The gearbox under a prosthetic socket needs a bottom, 12 a year, that holds the lower bearings of three pinions and carries the motor's post, but none of the wearer's weight. From the centre and lower face of a 48 mm square metal hub, with angles anticlockwise from straight ahead, seen from above: the gears' room starts 4.5 mm up; the bearings, 7 mm in diameter with 1.9 mm of body under a flange, are at radius 46.4 and 180, 72 and -72 degrees; 3 mm dowels stand 27.5 mm to front and rear; and the post, 19 mm across with a 16.4 mm spigot and 7 mm wide ears for two 2.2 mm screws at radius 42, -27 degrees and 51, -57 degrees, seats 3 mm up at radius 42.8, -44 degrees. The housing above takes seven more 2.2 mm screws, at radius 41.5 and 0, 100, -100, 127, -127, 160 and -160 degrees. An adapter plate 50 mm square closes the hub's lower face, a drain 4 x 2.5 mm leaves the hub's rear there, 7 mm to the -72 degree side, and a jammed pinion pushes with 61 N.

The loads are small and the outline is irregular, so sintered PA12 does it without tooling. Sintering does not hold a bearing fit, so the three 7.03 mm seats and the 3.02 mm dowel holes are reamed afterwards, through the same jig as the housing above; the two seats of each pinion then line up.

Thickness goes where it is needed. At the rim 1.5 mm is enough to close the room and seat the post. Under the ring and the pinions it is 4.3 mm, since a bearing's body is 1.9 mm deep. The underside stays 0.2 mm above the adapter plate and the square opening 0.3 mm clear of the hub, so no weight comes in.

The post's hole is 17 mm, 0.3 mm wider all round than its spigot, which lets the post find its own centre. Seven small screws pass through the thin rim into the housing. The drain's channel runs on to 30 mm from the centre, past the plate's edge at 25, and so opens downward.

CAD program (OpenSCAD, mm):

```openscad
// Collar floor. The origin is on the hub's axis, 33 mm above its lower face; x points forward and z up.

$fn = 96;
eps = 0.01;

SIDES = [-1, 1];
GEAR_BEARING_D = 7;
GEAR_SEAT = GEAR_BEARING_D + 0.03;  // reamed, with room for retaining compound
BLOCK_W = 48;
BLOCK_R = 8;
DRAIN_Y = -7;
DRAIN_W = 4;
DRAIN_H = 2.5;
DRAIN_END = -30;
MODULE = 0.8;
RING_TEETH = 92;
PINION_TEETH = 24;
MOTOR_TEETH = 15;
PINION_AZ = [180, -72, 72];
MOTOR_AZ = -44;
PINION_R = MODULE * (RING_TEETH + PINION_TEETH) / 2;
MOTOR_R = MODULE * (RING_TEETH + MOTOR_TEETH) / 2;
GEAR_ROOM = [-28.5, -21.5];
COLLAR_END = -30;
FLOOR_END = -32.8;
HUB_END = -33;
COLLAR_R = 40;
PINION_LOBE = 12.4;
MOTOR_LOBE = 9.5;
SCREW_LOBE = [36, 9.5];
COLLAR_BLEND = 4;
COLLAR_SCREW_R = 41.5;
COLLAR_SCREW_AZ = [0, -100, 100, -127, 127, -160, 160];
DOWELS = [for (side = SIDES) [side * 27.5, 0]];  // pressed into the hub; they hold collar and floor, and so each pinion's two seats, in line
DOWEL_SLIP = 3.02;
KEY_PLAY = 0.3;
TAPPING_HOLE = 2.5;
POST_SCREW_AT = [[42, -27], [51, -57]];
POST_EAR = 3.5;
POST_PILOT = 16.4;
POST_PLAY = 0.3;  // the motor pinion's own bearing centres the post before its screws are tightened

function polar(radius, azimuth) = radius * [cos(azimuth), sin(azimuth)];

PINION_XY = [for (azimuth = PINION_AZ) polar(PINION_R, azimuth)];
MOTOR_XY = polar(MOTOR_R, MOTOR_AZ);
COLLAR_SCREWS = [for (azimuth = COLLAR_SCREW_AZ) polar(COLLAR_SCREW_R, azimuth)];
POST_SCREWS = [for (where = POST_SCREW_AT) polar(where[0], where[1])];

// A cylinder along z from z0 to z1.
module rod(diameter, z0, z1, at = [0, 0]) {
    translate([at[0], at[1], z0])
        cylinder(d = diameter, h = z1 - z0);
}

module collar_outline() {
    flank = 180 - acos((COLLAR_R - PINION_LOBE) / PINION_R);  // straight flanks run out to the rear pinion
    shoulder = polar(COLLAR_R, flank);
    rear = polar(PINION_R, 180);
    tip = rear + polar(PINION_LOBE, flank);

    offset(r = -COLLAR_BLEND)
        offset(r = COLLAR_BLEND)
            union() {
                circle(COLLAR_R, $fn = 240);
                for (at = PINION_XY)
                    translate(at) circle(PINION_LOBE);
                translate(MOTOR_XY) circle(MOTOR_LOBE);
                for (at = POST_SCREWS)
                    translate(at) circle(POST_EAR);
                for (i = [0:4])
                    translate(polar(SCREW_LOBE[0], COLLAR_SCREW_AZ[i])) circle(SCREW_LOBE[1]);
                polygon([
                    [0, 0], shoulder, tip, rear,
                    [tip[0], -tip[1]], [shoulder[0], -shoulder[1]]
                ]);
            }
}

module hub_key(play = 0) {
    offset(r = BLOCK_R + play)
        square(BLOCK_W - 2 * BLOCK_R, center = true);
}

module post_outline(play = 0) {
    translate(MOTOR_XY) circle(MOTOR_LOBE + play);
    for (ear = POST_SCREWS)
        hull()
            for (at = [MOTOR_XY, ear])
                translate(at) circle(POST_EAR + play);
}

// The channel from the hub's bore, over the adapter plate and out behind it.
module drain() {
    translate([DRAIN_END, DRAIN_Y - DRAIN_W / 2, HUB_END])
        cube([-DRAIN_END, DRAIN_W, DRAIN_H]);
}

module floor_outline() {
    difference() {
        union() {
            circle(COLLAR_R - 2, $fn = 240);
            for (azimuth = PINION_AZ)
                hull()
                    for (radius = [PINION_R - 10, PINION_R])
                        translate(polar(radius, azimuth)) circle(d = 12);
        }
        post_outline(POST_PLAY + 0.3);
    }
}

difference() {
    union() {
        translate([0, 0, COLLAR_END])
            linear_extrude(GEAR_ROOM[0] - COLLAR_END) collar_outline();
        translate([0, 0, FLOOR_END])
            linear_extrude(COLLAR_END - FLOOR_END + eps) floor_outline();
    }
    translate([0, 0, HUB_END])
        linear_extrude(-HUB_END) hub_key(KEY_PLAY);
    for (at = DOWELS)
        rod(DOWEL_SLIP, HUB_END, GEAR_ROOM[0] + eps, at);
    for (at = PINION_XY)
        rod(GEAR_SEAT, HUB_END, GEAR_ROOM[0] + eps, at);
    for (at = concat(COLLAR_SCREWS, POST_SCREWS))
        rod(TAPPING_HOLE, HUB_END, GEAR_ROOM[0] + eps, at);
    rod(POST_PILOT + 2 * POST_PLAY, COLLAR_END - eps, GEAR_ROOM[0] + eps, MOTOR_XY);
    drain();
}
```
